In a water coupling at 150 bar, this part catches a spigot as it is pushed in and holds it against 1,425 N until a thumb pad is pressed; 20,000 are needed a year, and they stay wet. The spigot has a 22 mm collar with a 35 degree ramp before it and a 16 mm neck behind it. Measured from the coupling's axis with y to the rear, the part slides 3.2 mm rearward in a slot 29.3 mm wide and 2.65 mm high, a return spring 4 mm across pushes on it at y 13, a 2.2 mm stop screw stands at x 11.5, y −14.2, and a plastic pad must be anchored on it between y −18 and −21.7.

One window can both catch and release. It is 22.6 mm across and rests 3.2 mm ahead of the axis. Its rear edge then stands 0.1 mm off the neck and overlaps the collar by up to 2.9 mm. That gives about 61 mm² of contact, or 23 MPa. Pressed by 3.2 mm, the window is in line and the collar passes.

Stainless steel 304, 2.5 mm thick, carries the load without rust, and stamping makes the whole outline. A bevel 0.7 mm deep is coined in the window's upper edge, so that the spigot's ramp pushes the plate aside on the way in.

At the front a dovetail widens from 12 to 15 mm to hold the pad, and shoulders meet the stop screw. A notch at the rear locates the spring. The burr falls on the side away from the bevel. That side bears on the collar, and the slot leaves only 0.15 mm of play in height, so the plates are tumbled until no burr stands up.

CAD program (build123d, mm):

```python
"""Latch plate. Pressed in, its window comes in line with the spigot's collar. The collar's ramp pushes it aside by its bevel"""

import math
from build123d import *

SUB = Mode.SUBTRACT
SHANK_D = 16
LATCH_T = 2.5
LATCH_W = 29
LATCH_WINDOW_D = 22.6
LATCH_BEVEL = (0.7, 80)
DOVETAIL_W = (12, 15)
DOVETAIL_Y = (-18, -21.7)
LATCH_SPRING_Y, LATCH_SPRING = (13, 21.6), dict(wire=0.5, outer=4, active_coils=6, free_length=10)
KEEPER_SIZE = (2.2, 13, 4.2, 1.8)
KEEPER_AT = (11.5, -14.2)


def lathe(profile, plane=Plane.XY, mode=Mode.ADD):
    """Revolves a profile of (radius, height) about the plane's normal."""
    with BuildSketch(Plane(plane.origin, plane.x_dir, -plane.y_dir)) as section:
        Polygon(*profile, align=None)
    revolve(section.sketch, Axis(plane.origin, plane.z_dir), mode=mode)


def upright(x, y):
    return Plane((x, y, 0), (1, 0, 0), (0, 0, 1))


LATCH_WINDOW_Y = SHANK_D / 2 + 0.1 - LATCH_WINDOW_D / 2


def latch_corners():
    """The latch plate's outline as (x, y, corner radius): dovetail, the shoulders that meet the keeper screw, and the spring's notch."""
    side, shoulder, bend = LATCH_W / 2, KEEPER_AT[1] + KEEPER_SIZE[0] / 2, LATCH_T / 2
    (narrow, wide), (root, end), notch = (w / 2 for w in DOVETAIL_W), DOVETAIL_Y, LATCH_SPRING["outer"] / 2 + 0.6
    neck = KEEPER_AT[0] - KEEPER_SIZE[0] / 2 - 0.3
    chord = math.sqrt(side**2 - notch**2)
    tail = (side, side * (side - notch) / chord, side - 0.01)
    half = [(wide, end, 0.8), (narrow, root, 0.8), (neck, root + 1.5, bend), (neck, shoulder, 0.5), (side, shoulder, bend), tail, (notch, chord, 0), (notch - 0.3, LATCH_SPRING_Y[0], 0.4)]
    return half + [(-x, y, r) for x, y, r in reversed(half)]


def latch_blank():
    corners = latch_corners()
    with BuildSketch() as blank:
        Polygon(*[(x, y) for x, y, _ in corners], align=None)
        for x, y, r in corners:
            if r:
                fillet(blank.vertices().sort_by_distance((x, y, 0))[0], r)
    return blank.sketch


window, top, (depth, cone) = LATCH_WINDOW_D / 2, LATCH_T / 2, LATCH_BEVEL
with BuildPart() as plate:
    extrude(latch_blank(), top, both=True)
    lathe([(0, -top), (window, -top), (window, top - depth), (window + depth * math.tan(math.radians(cone / 2)), top), (0, top)], upright(0, LATCH_WINDOW_Y), SUB)

result = plate.part
```
